This piece joins the socket of an above-knee prosthesis to its knee hinge and works the damper behind it. Positions are from the knee axis.

- Hinge: a 12 mm axle, fixed in this piece by an M5 set screw from above; 42.1 mm between thrust washers.
- Top: a 38 mm round connector seats 13 mm above the axis, with a 10 mm spigot 1.8 mm long and four M5 screws at ±9.5 mm fore and aft, ±6 mm across.
- Damper: an eye 12 mm wide and 17 mm across, on a 10 mm pin 27.6 mm behind and 4.9 mm above; 7.2 kN. The pin's M6 countersunk screws must not stand proud.
- Straight stop: two pads, tops 4 mm above the axis, centred 28 mm ahead and 11 mm to each side; 7.9 kN together.
- Bent stop: a flat face 16 mm from the axis, met 20 to 30 mm behind it; 6 kN.
- Sea water; light weight matters.
- 1,000 a year.

Three forces of 6 to 8 kN act within 30 mm of the axle, so I make one solid lever, milled from 7075. It is drawn bare; sea water will call for hard anodising. The side outline and both pin bores come from one set-up, which keeps the bores parallel.

The width is 41.8 mm, which leaves 0.3 mm of end play. A 12.2 mm fork takes the eye between cheeks 14.8 mm wide. The pin's bores are countersunk to 13.5 mm, so the M6 heads lie flush.

The nose that lands on the pads is 9 mm deep. Its root has a radius of 10 mm: near x = -18, where it is 10.4 mm deep, 7.9 kN × 10 mm gives about 105 MPa. The underside runs flat 16 mm below the axis to meet the bent stop. The top has a 10 mm pilot bore, and at its centre the set screw's thread runs down to the axle.

The part in build123d (millimetres):

```python
"""Knee head."""

import math
from build123d import *

LEVER, LEVER_RISE = 28, 10
PIN_X, PIN_Z = LEVER * math.cos(math.radians(LEVER_RISE)), LEVER * math.sin(math.radians(LEVER_RISE))
Y = Vector(0, 1, 0)
Z = Vector(0, 0, 1)
SIDES = (-1, 1)
PITCH = {2.5: 0.45, 3: 0.5, 4: 0.7, 5: 0.8, 6: 1, 8: 1.25}
HEAD_TOP, HEAD_W, HEAD_HEEL, NOSE_Z, FORK_X, FORK_W = 13, 41.8, 16, 4, 17.5, 12.2
PILOT_D = 10
PILOT_L = 2
CONNECTOR_SCREWS = [(x, y) for x in (-9.5, 9.5) for y in (-6, 6)]
HEAD = [(-33, HEAD_TOP, 5), (35, HEAD_TOP, 4), (39, 8, 4), (35.5, -HEAD_HEEL, 1.5), (19, -HEAD_HEEL, 3), (12, -13, 8), (-7.5, -13, 13), (-17.5, NOSE_Z, 10), (-33, NOSE_Z, 1)]
HEEL_STEP_Z, HEEL_STEP = -12, 1.5  # the lever's heel is set in from its cheeks
AXLE_D = 12
PIN_D = 10
PIN_SINK = 13.5


def ring(points, plane=Plane.XY):
    """The closed wire through corners (u, v) or (u, v, radius)."""
    spots, runs = [Vector(p[0], p[1]) for p in points], []
    for k, (p, here) in enumerate(zip(points, spots)):
        if len(p) < 3:
            runs.append([here])
            continue
        a, b = (spots[k - 1] - here).normalized(), (spots[(k + 1) % len(spots)] - here).normalized()
        half = math.acos(a.dot(b)) / 2
        runs.append([here + a * (p[2] / math.tan(half)), here + (a + b).normalized() * (p[2] / math.sin(half) - p[2]), here + b * (p[2] / math.tan(half))])
    edges = []
    for run, after in zip(runs, runs[1:] + runs[:1]):
        if len(run) == 3:
            edges.append(Edge.make_three_point_arc(*run))
        if (after[0] - run[-1]).length > 1e-6:
            edges.append(Edge.make_line(run[-1], after[0]))
    return plane * Wire(edges)


def outline(points, plane=Plane.XY):
    return Face(ring(points, plane))


def lathe_section(outside, inside=None):
    """Half the section of a turned piece; both profiles run upward."""
    inside = inside or [(0, outside[0][1]), (0, outside[-1][1])]
    return outline(list(dict.fromkeys([*outside, *inside[::-1]])), Plane.XZ)


def drilled(at, along, d, depth, **more):
    """A hole to the end of its full diameter; more: ream=True, countersink=diameter."""
    return dict(at=Vector(at), along=Vector(along).normalized(), d=d, depth=depth, **more)


def tapped(at, along, size, thread, depth=None, **more):
    return drilled(at, along, round((size - PITCH[size]) * 20 + 0.01) / 20, depth or thread + 2 * PITCH[size], tap=size, tap_depth=thread, **more)


def drill(holes):
    """Cuts holes, with their drill points, threads and countersinks, from the part that is being built."""
    for h in holes:
        r, mouth = h["d"] / 2, h.get("tap", h["d"]) / 2
        sink = h.get("countersink", 0) / 2
        wall = [(sink, -0.5), (sink, 0), (mouth, sink - mouth)] if sink else [(mouth, 0)]
        if "tap" in h:
            wall += [(mouth, h["tap_depth"]), (r, h["tap_depth"])]
        wall += [(r, h["depth"]), (0, h["depth"] + r / math.tan(math.radians(59)))]
        add(Plane(h["at"], z_dir=h["along"]) * Solid.revolve(lathe_section(wall), 360, Axis.Z), mode=Mode.SUBTRACT)


def post(d, z0, z1, x=0, y=0, draft=0):
    """A round from z0 to z1, which narrows toward z1 by its draft."""
    plane, h = Plane((x, y, z0), z_dir=(0, 0, z1 - z0)), abs(z1 - z0)
    return Solid.make_cone(d / 2, d / 2 - h * math.tan(math.radians(draft)), h, plane) if draft else Solid.make_cylinder(d / 2, h, plane)


def facing(at, way, x_dir=None):
    """The place of a piece whose z points that way."""
    return Plane(at, x_dir=x_dir, z_dir=way).location


def head_holes():
    return [tapped((0, 0, HEAD_TOP - PILOT_L), -Z, 5, 8, 10), *(tapped((x, y, HEAD_TOP), -Z, 5, 9.5, 11) for x, y in CONNECTOR_SCREWS)]


with BuildPart() as head:
    extrude(outline(HEAD, Plane.XZ), HEAD_W / 2, both=True)
    with Locations((FORK_X, 0, 0)):
        Box(30, FORK_W, 50, align=(Align.MIN, Align.CENTER, Align.CENTER), mode=Mode.SUBTRACT)
    with Locations(*((0, side * HEAD_W / 2, HEEL_STEP_Z) for side in SIDES)):
        Box(90, 2 * HEEL_STEP, 10, align=(Align.CENTER, Align.CENTER, Align.MAX), mode=Mode.SUBTRACT)
    with Locations(*(facing((0, side * HEAD_W / 2, 0), Y * side) for side in SIDES)):
        CounterSinkHole(AXLE_D / 2, AXLE_D / 2 + 0.4, counter_sink_angle=90)
    with Locations(*(facing((PIN_X, side * HEAD_W / 2, PIN_Z), Y * side) for side in SIDES)):
        CounterSinkHole(PIN_D / 2, PIN_SINK / 2, counter_sink_angle=90)
    add(post(PILOT_D, HEAD_TOP - PILOT_L, HEAD_TOP), mode=Mode.SUBTRACT)
    drill(head_holes())

result = head.part
```
